Each of a stator's twelve slots needs insulation between its coils and the iron, 48,000 pieces a year. Measured from the motor axis, the slot runs from 22.6 to 33.2 mm radius, widens from 5.9 to 11.6 mm, has 0.8 mm corners and opens to the bore through a central 2.6 mm mouth. The iron is 90 mm long, with a 3 mm insulator of the same slot shape at each end. Wire of 0.8 mm is laid in through the mouth by a needle, and a wedge then closes the slot from inside. The windings run from a 311 V bus and may reach 145 °C.

Every tenth of a millimetre here is taken from the copper, so I want a thin film, not a moulded sleeve. It is polyester film 0.25 mm thick, faced with aramid so that it serves in a class F winding. A steel-rule die cuts it flat, and it is folded warm over a form.

The folded shape follows the slot with 0.03 mm of play, so it slides in from the end. Its outer corners are 0.77 mm in radius, to lie in the slot's 0.8 mm corners.

At the narrow end two lips turn in behind the tooth tips and stop level with the mouth's edges. They insulate the iron there, leave the full 2.6 mm open to the needle, and give the wedge something to press on.

It is 96 mm long and runs through both end insulators, so no joint at the iron's edge lies bare to the wire.

The part in CadQuery (millimetres):

```python
"""Slot liner."""

import math
import cadquery as cq

STACK_L = 90
SLOTS, TOOTH_W, SLOT_IN, SLOT_OUT, SLOT_MOUTH, SLOT_R = 12, 6, 22.6, 33.2, 2.6, 0.8
LINER_T = 0.25
LINER_PLAY = 0.03
END_T = 3


def tan(degrees):
    return math.tan(math.radians(degrees))


def slot_half_width(x, inset=0):
    return x * tan(180 / SLOTS) - (TOOTH_W / 2 + inset) / math.cos(math.pi / SLOTS)


LINER_L, LINED = STACK_L + 2 * END_T, LINER_PLAY + LINER_T


def slot_body(inset):
    near, far = SLOT_IN + inset, SLOT_OUT - inset
    near_y, far_y = slot_half_width(near, inset), slot_half_width(far, inset)
    return (
        cq.Workplane("XY")
        .polyline([(near, -near_y), (far, -far_y), (far, far_y), (near, near_y)])
        .close()
        .extrude(LINER_L)
        .edges("|Z")
        .fillet(SLOT_R - inset)
    )


mouth = cq.Workplane("XY", origin=(SLOT_IN, 0, 0)).box(
    4 * LINED, SLOT_MOUTH, LINER_L, centered=(False, True, False)
)

result = slot_body(LINER_PLAY).cut(slot_body(LINED)).cut(mouth)
```
